- Front half of a child's two-stick hand transmitter, 100,000 a year. It will be dropped.
- Datum (mm): on the seam under the power button; y toward the antenna, z toward the player.
- Rear half: same outline at the seam, 114 × 76. Its four rings, bore 4.9, rise 1.2 above the seam round the case screws.
- Case screws 2.2, from behind, at (±45, −27) and (±20, 22), tips at z 6.4.
- Circuit board: top at z −1.5, screws 2.2 at x ±14, y −9.5 and 13.
- Sticks: pivots (±31, 1.5, 5), domes of radius 12.5, stems 6.4 thick, swinging 25° each way.
- Button: 9 across, at the datum; its flange must stop at z 6.5.
- Lamp: 5 across, at (0, 15), top z 12.2.
- Antenna neck: 7 across, along y on the seam, at y 32.5.

Drops and a visible face suggest ABS, injection moulded with a 1.8 mm wall. Everything opens toward the seam or the face, so the tool needs no slides.

The stick domes rise above the 11 mm face, so each gets a raised boss up to z 15.3, hollowed 0.6 mm clear of the dome. A stem leaning 25 degrees reaches 10.3 × tan 25° + 3.2/cos 25° = 8.3 mm sideways there. The window is 19 mm square, 9.5 mm to a side, and so clears it.

The board hangs on four posts from the face, so button, lamp and sticks are all placed from this one part. Posts and case bosses have 1.75 mm pilot holes, in which the 2.2 mm screws form their own thread. The case bosses are 4.8 mm wide at the seam and enter the rear half's rings, which aligns the halves.

A collar with a 9.4 mm bore guides the button and ends at z 6.5 to stop its flange.

The part in CadQuery (millimetres):

```python
"""Front shell."""

import math
from itertools import accumulate
import cadquery as cq

DRAFT, CORE_DRAFT = 1, 0.6
FOAM_DRAFT = 2
PLAY = 0.2  # running clearance of moulded pieces
PAD_WALL, PAD_FRONT = 1.8, 11
PAD_RIM = [(0, 32.5), (8, 32), (14.5, 30.8), (20, 31.7), (27, 31.8), (35, 29.5), (41, 23.5), (45.5, 13), (50.5, 0), (55, -14),
           (57, -27), (54.5, -38), (46.5, -43.5), (39, -40), (32, -34), (23, -31.2), (11, -30.7), (0, -30.5)]
PAD_FACE = [(0, 26), (7, 25.7), (13, 25.2), (18, 25.3), (24, 25), (30, 23), (35, 18.5), (39, 10), (42.5, 0), (45, -10),
            (46, -19), (45, -25), (42, -27.5), (37.5, -27), (31, -25.8), (22, -25.2), (11, -25), (0, -25)]
SEAM_WIDTH, SEAM_DEPTH = 0.6, 0.3
SEAMS = [[(0, 10), (5, 11.5), (11, 18), (19, 25.5), (26, 29.5)], [(0, 8.3), (6, 8.5), (10.5, 8), (11.5, 3), (13, -6), (19, -15), (23, -20.5), (20, -23.6), (11, -24), (0, -24)]]
GRIP_SEAM = [(52.5, -11), (46.5, -18), (41, -27), (35.5, -34.5)]
STICK_X = 31
STICK_Y = 1.5
BOSS_D, BOSS_TOP_D, BOSS_FROM, BOSS_TO, WINDOW, WINDOW_CORNER = 30.5, 24.5, 9, 15.3, 19, 7
DOME_RADIUS = 12.5
BUTTON_D = 9
BUTTON_COLLAR = 6.5
BUTTON_WELL_D = 13
LAMP_Y = 15
LAMP_D = 5
STUB_NECK_D = 7
BOARD_Z = -1.5
BOARD_SCREWS = [(x, y) for x in (-14, 14) for y in (-9.5, 13)]
CASE_SCREWS = [(-45, -27), (45, -27), (-20, 22), (20, 22)]
PILOT_D = 1.75
SCREW_BOSS_D = 4.8
UNIT_PIVOT = 6.5


def sin(degrees):
    return math.sin(math.radians(degrees))


def cos(degrees):
    return math.cos(math.radians(degrees))


def discs(places, d, z=0):
    return cq.Workplane("XY", origin=(0, 0, z)).pushPoints(places).circle(d / 2)


def spline(points):
    return cq.Edge.makeSpline([cq.Vector(*at) for at in points])


def symmetric_loop(half, steps=None):
    """A smooth closed outline from the points of its right half, top first."""
    steps = list(accumulate((math.dist(a, b) for a, b in zip(steps or half, (steps or half)[1:])), initial=0))
    right = cq.Edge.makeSpline([cq.Vector(*at) for at in half], tangents=[cq.Vector(1, 0, 0), cq.Vector(-1, 0, 0)],
                               parameters=steps, scale=False)
    return cq.Wire.assembleEdges([right, right.mirror("YZ")])


def pad_contour(inset, z, flat=PAD_RIM, share=0):
    """The case's outline at height z: the rim, set in by inset, drawn that share of the way toward the flat."""
    rim = [cq.Vector(x, y) for x, y in [(-PAD_RIM[1][0], PAD_RIM[1][1]), *PAD_RIM, (-PAD_RIM[-2][0], PAD_RIM[-2][1])]]
    points = []
    for before, here, after, top in zip(rim, rim[1:], rim[2:], flat):
        along = (after - here).normalized() + (here - before).normalized()
        start = here + cq.Vector(along.y, -along.x).normalized() * inset
        at = start + (cq.Vector(*top) - start) * share
        points.append((at.x, at.y, z))
    return symmetric_loop(points, PAD_RIM)


def pad_body(inset):
    """The front half of the case as a solid, less inset all over."""
    sections = [pad_contour(inset, (PAD_FRONT - inset) * sin(angle) / sin(84), PAD_FACE, (0.1 * sin(angle) + 1 - cos(angle)) / (0.1 * sin(84) + 1 - cos(84)))
                for angle in (0, 14, 28, 42, 56, 70, 84)]
    return cq.Workplane(obj=cq.Solid.makeLoft(sections))


def trace(line, width):
    """The flat band of that width along a line, square at its ends."""
    start, along = line.positionAt(0), line.tangentAt(0)
    across = cq.Vector(-along.y, along.x) * (width / 2)
    pen = cq.Wire.assembleEdges([cq.Edge.makeLine(start - across, start + across)])
    return cq.Solid.sweep(pen, [], line, False)


def pad_seams():
    """The lines that run over the front shell."""
    vee = spline([(-x, y) for x, y in reversed(SEAMS[0][1:])] + SEAMS[0])
    grips = [spline([(side * x, y) for x, y in GRIP_SEAM]) for side in (-1, 1)]
    shield = symmetric_loop(SEAMS[1])
    bands = [cq.Solid.extrudeLinear(face, cq.Vector(0, 0, PAD_FRONT))
             for line in (vee, *grips, *shield.Edges())
             for face in trace(line, SEAM_WIDTH).Faces()]
    return cq.Workplane(obj=bands[0].fuse(*bands[1:])).translate((0, 0, 2.5)).cut(pad_body(SEAM_DEPTH))


STICKS = [(-STICK_X, STICK_Y), (STICK_X, STICK_Y)]
PIVOT_Z = BOARD_Z + UNIT_PIVOT
STUB_Y = PAD_RIM[0][1]

under = PAD_FRONT - PAD_WALL
room = pad_body(PAD_WALL).cut(discs(CASE_SCREWS, SCREW_BOSS_D).extrude(PAD_FRONT, taper=-DRAFT))

shell = pad_body(0).cut(pad_seams())
for x, y in STICKS:
    shell = shell.union(cq.Solid.makeCone(BOSS_D / 2, BOSS_TOP_D / 2, BOSS_TO - BOSS_FROM, cq.Vector(x, y, BOSS_FROM)))
shell = (
    shell.edges(">Z").fillet(1)
    .union(discs(STICKS, BOSS_D, BOSS_FROM).extrude(-5, taper=-5))
    .cut(room)
)

# Stick windows over the domes
domes = cq.Workplane("XY", origin=(0, 0, PIVOT_Z)).pushPoints(STICKS).sphere(DOME_RADIUS + 0.6)
windows = (
    cq.Workplane("XY", origin=(0, 0, under))
    .pushPoints(STICKS)
    .rect(WINDOW, WINDOW)
    .extrude(BOSS_TO)
    .edges("|Z")
    .fillet(WINDOW_CORNER)
)
shell = shell.cut(domes).cut(windows)

# Button guide, lamp window, posts of the board
shell = (
    shell.union(discs([(0, 0)], BUTTON_WELL_D, under).extrude(BUTTON_COLLAR - under, taper=FOAM_DRAFT))
    .cut(discs([(0, 0)], BUTTON_D + 2 * PLAY, BUTTON_COLLAR).extrude(PAD_FRONT, taper=CORE_DRAFT))
    .cut(cq.Workplane(obj=cq.Solid.makeCone(BUTTON_D / 2, BUTTON_WELL_D / 2, 1.2, cq.Vector(0, 0, PAD_FRONT - 1.2))))
    .cut(discs([(0, LAMP_Y)], LAMP_D + 2 * PLAY, under).extrude(PAD_WALL))
    .union(discs(BOARD_SCREWS, SCREW_BOSS_D + 0.3, under).extrude(BOARD_Z - under, taper=DRAFT))
    .cut(discs(BOARD_SCREWS, PILOT_D, BOARD_Z).extrude(under - BOARD_Z, taper=CORE_DRAFT))
    .cut(discs(CASE_SCREWS, PILOT_D).extrude(under - 0.6, taper=CORE_DRAFT))
)
stub_notch = cq.Workplane("XZ", origin=(0, STUB_Y + 1, 0)).circle((STUB_NECK_D + 0.1) / 2).extrude(PAD_WALL + 2)
shell = shell.cut(stub_notch)

result = shell
```
